Each gripper needs a plate or label for its type and serial number, readable from the front after it is bolted to a robot. It goes on the flat, hard-anodised front face. Measured from the vertical centre line and the finger plane, the free field runs from 10 to 100 mm to the left and from 12 to 38 mm up. A purge screw lies on the centre line and air fittings hang above the field.

Expect oily hands, wiping with a cloth and the robot's shaking, but no load. The housing's wall must not be drilled here. We need 600 a year, with text that can change from one batch to the next.

With no drilling allowed, a self-adhesive label is the simple answer. I use PET film, 0.2 thick, because it stands oil and wiping better than paper.

It is 44 x 12, which leaves room for a line or two of text and fits well inside the free field. The ends are full half-rounds: a square corner is where a cloth would start to lift the film. Laser cutting from sheet needs no die, which suits 600 a year.

The part in OpenSCAD (millimetres):

```openscad
// Type label. Its origin is the middle of its adhesive back, not the gripper's centre line and finger plane.

$fn = 96;

LABEL_LENGTH = 44;
LABEL_HEIGHT = 12;
LABEL_THICK = 0.2;

module slot_overall(length, height) {
    hull()
        for (side = [-1, 1])
            translate([side * (length - height) / 2, 0])
                circle(d = height);
}

linear_extrude(height = LABEL_THICK)
    slot_overall(LABEL_LENGTH, LABEL_HEIGHT);
```
